Design the forearm of a 60 kg robot, about 1,000 a year. Measure from the elbow axis and the arm's mid-plane. The elbow reducer mounts 125 mm to the right: 220 mm register, sixteen M10 on a 246 mm circle. Its motor enters from the left, 155 mm square, with its flange 62 mm right of the mid-plane, a 130 mm pilot and four M10 on a 165 mm circle.

The wrist reducer mounts 538 mm ahead and 145 mm up: 160 mm register, twenty M6 on a 192 mm circle. Three concentric shafts run back from it: the outer two to belts, whose motors hang on a plate 128 mm behind the elbow, and the inner one straight to a motor on the same plate. The outer shaft's 55 mm bearing must slide as the arm warms. Belt tension is gauged in place. A hose guide bolts on top, 264 mm up, with four M8 at −20 and 160 mm, 44 mm either side. Its plate reaches from 178 mm behind the elbow to 256 mm ahead, and from 104 mm right to 68 mm left. The elbow drive peaks at 3,900 N m, and every kilogram here loads two axes.

Low mass and a hollow, closed shape point to a cored sand casting in A356, milled mainly from five sides.

Ahead of the elbow the arm is a rounded tube about 206 mm across with 11 mm walls. Its section modulus is about 310 cm³, so 3,900 N m gives 13 MPa. The wall is there for stiffness and for sound casting.

Under the tube, a 174 mm square hollow leaves about 10 mm round the elbow motor. That lets most of the motor's length lie under the arm instead of standing out beside it. The rear widens into a belt box, open behind, so the shafts' pulleys and the belts go in before the motor plate closes it. Two 36 mm windows on top give access to the belts. As drawn, only the left one serves once the hose guide is on: the guide's plate lies 11 mm above the right one and covers it. Before the guide is made, its designer must therefore give the plate a notch, from 76 to 124 mm behind the elbow and 44 mm in from its right edge, so that a gauge can reach that belt from the right, past the guide's tube.

The outer shaft's bearing has a seat with 0.02 mm of play, so it floats. Raised pads carry the hose guide, and other bosses take hose clamps, so only small faces need milling for them. The tube's outside has 2° of draft.

The model, in CadQuery:

```python
"""Arm."""

import math
import cadquery as cq

X, Y, Z = cq.Vector(1, 0, 0), cq.Vector(0, 1, 0), cq.Vector(0, 0, 1)
PITCH = {3: 0.5, 4: 0.7, 5: 0.8, 6: 1, 8: 1.25, 10: 1.5, 12: 1.75, 16: 2, 20: 2.5}


class Holes:
    """Like holes whose mouths lie in one plane; its z points out of the metal."""

    def __init__(
        self,
        plane,
        points,
        d,
        depth,
        kind="drill",  # drill, tap or ream
        through=True,
        sink=None,  # counterbore: diameter, depth
        pitch=None,  # of a fine thread
        run=None,  # of the drill, where it goes on past the thread
    ):
        self.plane, self.points, self.d, self.depth = plane, points, d, depth
        self.kind, self.through, self.sink, self.pitch, self.run = kind, through, sink, pitch, run


def facing(way, x=0, y=0, z=0):
    """A plane through (x, y, z) that looks along way. Its own x is X, or Y where it looks along X."""
    way = cq.Vector(way)
    return cq.Plane((x, y, z), Y if abs(way.x) > 0.999 else X, way)


def ring(radius, count, start=0):
    return [polar(radius, start + 360 * k / count) for k in range(count)]


def polar(radius, angle):
    return radius * math.cos(math.radians(angle)), radius * math.sin(math.radians(angle))


def corners(u, v, *radius):
    return [(u, v, *radius), (-u, v, *radius), (-u, -v, *radius), (u, -v, *radius)]


def both_sides(half):
    """Points, followed by their mirror images in u = 0."""
    return [*half, *((-p[0], *p[1:]) for p in half[::-1] if p[0])]


def tapped(plane, points, d, depth, through=False, pitch=None, run=None):
    return Holes(plane, points, d, depth, "tap", through, None, pitch, run)


def radial(axis, radius, angle, height=0):
    """A plane that looks outward from a drum about the z of axis; its x runs along the drum."""
    u, v = polar(1, angle)
    out = axis.xDir * u + axis.yDir * v
    return cq.Plane(axis.origin + out * radius + axis.zDir * height, axis.zDir, out)


PIPE_PLUG = {12: (1.5, 10, 6), 10: (1, 8, 5)}  # DIN 906: pitch, length, key


def oil_port(plane, d, run, points=((0, 0),)):
    """The thread of a pipe plug, drilled on into a gear room."""
    pitch, length, _ = PIPE_PLUG[d]
    return tapped(plane, list(points), d, length + 3, pitch=pitch, run=run)


ELBOW_OFFSET = 145
DRAFT = 2  # degrees, on all castings
SLOPE = math.tan(math.radians(DRAFT))
LEAD_IN = 0.8  # chamfer at seats and spigots
SLIP = 0.04
MAIN_PILOT_R = 65
MAIN_MOTOR_SCREWS = ring(82.5, 4, 45)
A3_CASE_SCREWS = ring(123, 16, 11.25)
ARM_END, ARM_REAR, ARM_PADS = 538, -128, 264
ARM_ROWS = [(-95, 100, 250, 122, 3.2), (-30, 86, 253, 114, 3), (40, 72, 255, 106, 2.8), (130, 56, 255, 102, 2.4), (250, 48, 255, 103, 2.2), (400, 40, 254, 107, 2), (490, 40, 250, 105, 2),
            (ARM_END, 40, 250, 105, 2)]  # x, z from, z to, half width, fullness
ARM_ROOM = [(-56, 104, 240, 104, 3), (40, 84, 244, 95, 2.8), (130, 68, 244, 91, 2.4), (250, 59, 244, 92, 2.2), (400, 51, 243, 96, 2), (455, 52, 238, 93, 2), (505, 69, 221, 76, 2),
            (ARM_END + 50, 69, 221, 76, 2)]
A3_BOSS_R, A3_SEAT, A3_CASE_R, A3_FLOOR, A3_MOTOR_Y, SADDLE = 137, -125, 110, -82, -62, 87
BELT_BOX = both_sides([(0, 86, 200), (160, 108, 26), (160, 248, 26), (0, 256, 200)])  # y, z
BELT_ROOM = both_sides([(36, 108, 20), (142, 136, 20), (142, 226, 20)])
BELT_FLOOR, BELT_BOX_FRONT = -76, -48
SHAFT_WAY, TUBE_BEARING_SEAT, WRIST_SEAT = 24, ((55 + SLIP / 2) / 2, 11), (80, 22)  # the bearing slides in its seat as the arm grows warm
MOTOR_PLATE_PINS = [(151, 180), (-151, 180)]
MOTOR_PLATE_SCREWS = both_sides([(66, 105), (130, 117), (130, 238), (40, 242)])
GUIDE_PAD = both_sides([(15, -60, 8), (18, 0, 50), (15, 60, 8)])
GUIDE_SCREWS = [(x, y) for x in (-20, 160) for y in (-44, 44)]
SIDE_BRACKET_Y, SIDE_BRACKET_SCREWS = 120, [(16, 150), (16, 190)]


def on_forearm(x, angle, radius):
    """A plane on the forearm's skin, so many degrees from its top toward the left."""
    up, left = polar(1, angle)
    return facing((0, left, up), x, left * radius, ELBOW_OFFSET + up * radius)


ARM_CLAMPS = [on_forearm(135, 120, 107), facing(Y, -100, 182, 200)]
ARM_BOSSES = [on_forearm(445, 0, 110), on_forearm(520, 16, 108)]  # for the user's fittings
ARM_PANEL, ARM_PANEL_Y, ARM_SEAM = [(52, 116, 16), (350, 112, 16), (350, 184, 16), (52, 194, 16)], 106.5, 400  # the flat on its left side, and the bead ahead of it
ARM_HOLES = {
    "wrist": tapped(facing(X, ARM_END, 0, ELBOW_OFFSET), ring(96, 20, 9), 6, 14),
    "case": tapped(facing(-Y, y=A3_SEAT), A3_CASE_SCREWS, 10, 22),
    "motor": tapped(facing(-Y, y=A3_FLOOR), MAIN_MOTOR_SCREWS, 10, A3_MOTOR_Y - A3_FLOOR, True),
    "plate": tapped(facing(-X, ARM_REAR), [(y, -z) for y, z in MOTOR_PLATE_SCREWS], 6, 15),
    "pins": Holes(facing(-X, ARM_REAR), [(y, -z) for y, z in MOTOR_PLATE_PINS], 6, 10, "ream", False),
    "guide": tapped(facing(Z, z=ARM_PADS), GUIDE_SCREWS, 8, 14),
    "bracket": tapped(facing(Y, y=SIDE_BRACKET_Y), [(x, -z) for x, z in SIDE_BRACKET_SCREWS], 6, 11),
    **{f"clamp {k + 1}": tapped(plane, [(0, 0)], 10, 14) for k, plane in enumerate(ARM_CLAMPS)},
    **{f"boss {k + 1}": tapped(plane, [(0, 0)], 10, 11) for k, plane in enumerate(ARM_BOSSES)},
    **{f"oil {k + 1}": oil_port(radial(facing(-Y), A3_BOSS_R + 1.4, angle, -A3_FLOOR - 2), 12, A3_BOSS_R - MAIN_PILOT_R + 3) for k, angle in enumerate((-170, -10))},
    "windows": Holes(facing(Z, z=253), [(-100, 85), (-100, -85)], 36, 27, sink=(44, 2.5)),  # the belts' tension is gauged through them
}


def offset(plane, height):
    return cq.Plane(plane.origin + plane.zDir * height, plane.xDir, plane.zDir)


def outline(points, plane):
    """A closed wire through the corners (u, v) or (u, v, radius)."""
    spans = []
    for before, here, after in zip(points[-1:] + points[:-1], points, points[1:] + points[:1]):
        tip, radius = cq.Vector(*here[:2]), here[2] if len(here) > 2 else 0
        if not radius:
            spans.append([tip])
            continue
        a, b = (cq.Vector(*before[:2]) - tip).normalized(), (cq.Vector(*after[:2]) - tip).normalized()
        half = a.getAngle(b) / 2
        spans.append([tip + a * (radius / math.tan(half)), tip + (a + b).normalized() * (radius / math.sin(half) - radius), tip + b * (radius / math.tan(half))])
    at = spans[-1][-1]
    wire = cq.Workplane(plane).moveTo(at.x, at.y)
    for span in spans:
        if (span[0] - at).Length > 1e-6:
            wire = wire.lineTo(span[0].x, span[0].y)
        if len(span) == 3:
            wire = wire.threePointArc((span[1].x, span[1].y), (span[2].x, span[2].y))
        at = span[-1]
    return wire.close()


def inset(points, by):
    """The corners of an anticlockwise outline, moved inward."""
    moved = []
    for before, here, after in zip(points[-1:] + points[:-1], points, points[1:] + points[:1]):
        tip = cq.Vector(*here[:2])
        a, b = Z.cross((tip - cq.Vector(*before[:2])).normalized()), Z.cross((cq.Vector(*after[:2]) - tip).normalized())
        tip = tip + (a + b) * (by / (1 + a.dot(b)))
        moved.append((tip.x, tip.y, *here[2:]))
    return moved


def turned(profile, plane):
    """Revolves the profile (radius, height) about the plane's z."""
    return outline(profile, cq.Plane(plane.origin, plane.xDir, -plane.yDir)).revolve(360, (0, 0, 0), (0, 1, 0))


def disc(radius, start, end, plane):
    return cq.Workplane(offset(plane, start)).circle(radius).extrude(end - start)


def prism(points, start, end, plane):
    return outline(points, offset(plane, start)).extrude(end - start)


def drafted(points, below, above, plane, slope=SLOPE):
    """A prism that narrows both ways from the parting plane, or widens for a negative slope."""
    wires = [outline(inset(points, abs(h) * slope), offset(plane, h)).val() for h in sorted({below, 0, above})]
    return cq.Workplane(obj=cq.Solid.makeLoft(wires, True))


def seat(plane, radius, depth):
    """A bored seat with its lead-in."""
    return turned([(0, 1), (radius + LEAD_IN, 1), (radius + LEAD_IN, 0), (radius, -LEAD_IN), (radius, -depth), (0, -depth)], plane)


def boss(plane, radius, depth, flare=0.6):
    return turned([(0, 0), (radius, 0), (radius + flare * depth, -depth), (0, -depth)], plane)


def pilot_of(holes):
    """Diameter and full depth of the drill that opens a hole."""
    if holes.kind == "tap":
        pitch = holes.pitch or PITCH[holes.d]
        return holes.d - pitch, holes.run or holes.depth + (0 if holes.through else 3 * pitch)
    if holes.kind == "ream":
        return holes.d - 0.25, holes.depth + (0 if holes.through else 1.5)
    return holes.d, holes.depth


def drill(body, *patterns):
    for holes in patterns:
        (d, deep), r = pilot_of(holes), holes.d / 2
        mouth = [(0, 0.5), (holes.sink[0] / 2, 0.5), (holes.sink[0] / 2, -holes.sink[1]), (r, -holes.sink[1])] if holes.sink else [(0, 0.5), (r, 0.5)]
        full = deep if holes.kind == "ream" else holes.depth
        step = [(r, -full), (d / 2, -full)][:1 if full == deep else 2] if d < holes.d else []
        floor = [(r, -deep - 0.5), (0, -deep - 0.5)] if holes.through else [*step, (d / 2, -deep), (0, -deep - 0.3 * d)]
        hole = turned(mouth + floor, facing(Z)).val()
        body = body.cut(cq.Workplane(holes.plane).pushPoints(holes.points).eachpoint(lambda place: hole.moved(place), True))
    return body


def count_to(values, limit):
    """How many of the rising values do not exceed the limit."""
    return sum(value <= limit for value in values)


def even(rows, count):
    """Rows at even steps, on curves that pass through the given ones and never overshoot them."""
    rates = [[(v - u) / (b[0] - a[0]) for u, v in zip(a, b)] for a, b in zip(rows, rows[1:])]
    slopes = [rates[0], *([2 * p * q / (p + q) if p * q > 0 else 0 for p, q in zip(a, b)] for a, b in zip(rates, rates[1:])), rates[-1]]
    out = []
    for i in range(count):
        at = rows[0][0] + (rows[-1][0] - rows[0][0]) * i / (count - 1)
        k = min(count_to([r[0] for r in rows], at), len(rows) - 1) - 1
        h = rows[k + 1][0] - rows[k][0]
        t = (at - rows[k][0]) / h
        out.append([(1 + 2 * t) * (1 - t) ** 2 * a + t * (1 - t) ** 2 * h * p + t * t * (3 - 2 * t) * b + t * t * (t - 1) * h * q for a, b, p, q in zip(rows[k], rows[k + 1], slopes[k], slopes[k + 1])])
    return out


def oval(plane, a, b, fullness, lean=0):
    """A section of half sizes a and b: 2 is an ellipse, 3 is full. Both halves lean in from v = 0 by the draft."""
    edges = []
    for side in (1, -1):
        turns = [k * math.pi / 200 for k in range(201)]
        rise = [math.sin(t) ** (2 / fullness) if 0 < k < 200 else 0 for k, t in enumerate(turns)]
        fine = [cq.Vector((a - lean * b * r) * math.copysign(abs(math.cos(t)) ** (2 / fullness), math.cos(t)), b * r) * side for t, r in zip(turns, rise)]
        run = [0]
        for p, q in zip(fine, fine[1:]):
            run.append(run[-1] + (q - p).Length)
        points = [fine[0]]
        for k in range(1, 12):
            s = run[-1] * k / 12
            i = count_to(run, s) - 1
            points.append(fine[i] + (fine[i + 1] - fine[i]) * ((s - run[i]) / (run[i + 1] - run[i])))
        points.append(fine[-1])
        ways = [cq.Vector(-lean, way).normalized() * (side * run[-1] / 12) for way in (1, -1)]
        edges.append(cq.Edge.makeSpline(points, tangents=ways, parameters=list(range(13)), scale=False))
    return cq.Wire.assembleEdges(edges).moved(cq.Location(plane))


def forearm_section(x, low, high, half, fullness):
    return oval(cq.Plane((x, 0, (low + high) / 2), Z, X), (high - low) / 2, half, fullness, SLOPE)


def forearm(rows, count):
    return cq.Workplane(obj=cq.Solid.makeLoft([forearm_section(*row) for row in even(rows, count)]))


def at_drum(edge):
    """Whether the edge lies where the A3 drum runs into the forearm."""
    middle = edge.Center()
    return edge.geomType() not in ("LINE", "CIRCLE") and middle.y < -50 and -94.5 < middle.x < 300


def arm_skin():
    drum = turned([(0, A3_SEAT), (A3_BOSS_R, A3_SEAT), (A3_BOSS_R + 2, A3_MOTOR_Y + 6, 14), (0, A3_MOTOR_Y + 6)], facing(Y))
    skin = forearm(ARM_ROWS, 14).union(drum).edges().filter(at_drum).fillet(12)
    belt_box = prism(BELT_BOX, ARM_REAR, BELT_BOX_FRONT, facing(X)).intersect(
        prism([(ARM_REAR - 1, -170), (BELT_BOX_FRONT - 14, -170, 30), (BELT_BOX_FRONT - 1, 0), (BELT_BOX_FRONT - 14, 170, 30), (ARM_REAR - 1, 170)], 0, 300, facing(Z)))
    skin = skin.union(belt_box)
    for x in sorted({x for x, _ in GUIDE_SCREWS}):
        skin = skin.union(drafted([(x + u, v, r) for u, v, r in GUIDE_PAD], -40, 0, facing(Z, z=ARM_PADS), slope=-0.15))
    skin = (
        skin.union(drafted([(16 + u, 170 + v, r) for u, v, r in corners(14, 36, 10)], 0, 20, facing(-Y, y=SIDE_BRACKET_Y), slope=-0.3))
        .union(boss(ARM_CLAMPS[0], 14, 18, 1))
        .union(boss(ARM_CLAMPS[1], 14, 26, 0.2))
    )
    for plane in (ARM_BOSSES[0], on_forearm(215, 106, 113)):
        skin = skin.union(boss(plane, 11, 10))
    skin = skin.union(drafted(corners(10, 20, 9), -11, 0, ARM_BOSSES[1], slope=-0.6))
    skin = skin.union(drafted(ARM_PANEL, 0, 24, facing(-Y, y=ARM_PANEL_Y), slope=-1))
    x, low, high, half, fullness = next(row for row in ARM_ROWS if row[0] == ARM_SEAM)
    bead = [forearm_section(x + along, low - rise, high + rise, half + rise, fullness) for along, rise in ((-7, -2), (0, 1.2), (7, -2))]
    return skin.union(cq.Workplane(obj=cq.Solid.makeLoft(bead, True)))


def saddle():
    """The hollow under the forearm in which the A3 motor lies."""
    return prism(corners(SADDLE, SADDLE, 30), A3_MOTOR_Y, 150, facing(Y))


def arm_room():
    room = (
        forearm(ARM_ROOM, 20)
        .cut(prism(corners(SADDLE + 11, SADDLE + 11, 40), -150, 150, facing(Y)))
        .cut(disc(A3_BOSS_R - 2, -150, A3_MOTOR_Y + 2, facing(Y)))
    )
    for plane in (ARM_CLAMPS[0], ARM_BOSSES[0]):
        room = room.cut(disc(14, -27, 0, plane))
    return room


arm = (
    arm_skin()
    .cut(arm_room())
    .cut(saddle())
    .cut(prism(BELT_ROOM, ARM_REAR - 1, BELT_FLOOR, facing(X)))
    .cut(seat(facing(-X, BELT_FLOOR, 0, ELBOW_OFFSET), *TUBE_BEARING_SEAT))  # bearing of the A4 shaft
    .cut(disc(SHAFT_WAY, BELT_FLOOR, -50, facing(X, z=ELBOW_OFFSET)))
    .cut(seat(facing(X, ARM_END, 0, ELBOW_OFFSET), *WRIST_SEAT))
    .cut(disc(A3_BOSS_R + 1, -170, A3_SEAT, facing(Y)))
    .cut(seat(facing(-Y, y=A3_SEAT), A3_CASE_R, A3_FLOOR - A3_SEAT))
    .cut(seat(facing(Y, y=A3_MOTOR_Y), MAIN_PILOT_R, 25))
)

result = drill(arm, *ARM_HOLES.values())
```
